The carriage of a high-vacuum gate valve is pushed and pulled by a stainless steel link, whose 6 mm thick eye, bored 7.03 mm, swings about 84° on this post. The post stands in a blind hole in the steel carriage, 5.97 mm across and 7.4 mm deep, and the gate passes 10.8 mm above the floor round that hole. With the carriage stuck at the open end, the link carries 2,000 N of stem force × 24/101 / cos 59° ≈ 920 N; there is no grease, the valve is baked at 150 °C, and 300 posts are needed a year.

A stainless eye on a stainless post would tend to seize without grease, so the post is aluminium bronze, CuAl10, turned in one piece.

- **Journal:** 7 mm across, so the pressure is 920 / (7 × 6) ≈ 22 MPa. It is 6.2 mm long, which gives the 6 mm eye 0.2 mm of end play once the shoulder sits on the carriage.
- **Shank:** 6 mm across, pressed into the 5.97 mm hole. It is 5.8 mm long and stops short of the bottom, so the shoulder always seats first. The eye pulls 3.1 mm above the floor, which bends the shank with 920 × 3.1 / 20.9 ≈ 136 MPa.
- **Head:** 9 mm across and 1.5 mm thick. It keeps the eye on and stays 3.1 mm below the gate.
- **Vent:** a 2 mm hole right through lets the air out from under the shank, where it would otherwise leak slowly into the vacuum.

The model, in CadQuery:

```python
"""Link post."""

import cadquery as cq

PIN = 6
HEAD_D = 9
HEAD_T = 1.5
JOURNAL_D = 7
POST_L = 12
VENT_D = 2
EYE_GAP = 6.2


def stud(d, *end):
    """Section of a headed pin, from its tip to its head, which bears on z = 0."""
    return [(0, end[0][1]), *end, (d / 2, 0), (HEAD_D / 2, 0), (HEAD_D / 2, -HEAD_T), (0, -HEAD_T)]


def tip(d, z):
    return (d / 2 - 0.3, z), (d / 2, z - 0.6)


LINK_POST = stud(JOURNAL_D, *tip(PIN, POST_L), (PIN / 2, EYE_GAP), (JOURNAL_D / 2, EYE_GAP))  # the shoulder sets the eye's end play

pin = (
    cq.Workplane("XZ")
    .polyline(LINK_POST)
    .close()
    .revolve(360, (0, 0, 0), (0, 1, 0))
    .faces(">Z")
    .workplane(origin=(0, 0, 0))
    .hole(VENT_D)  # vents the blind hole
)

result = pin
```
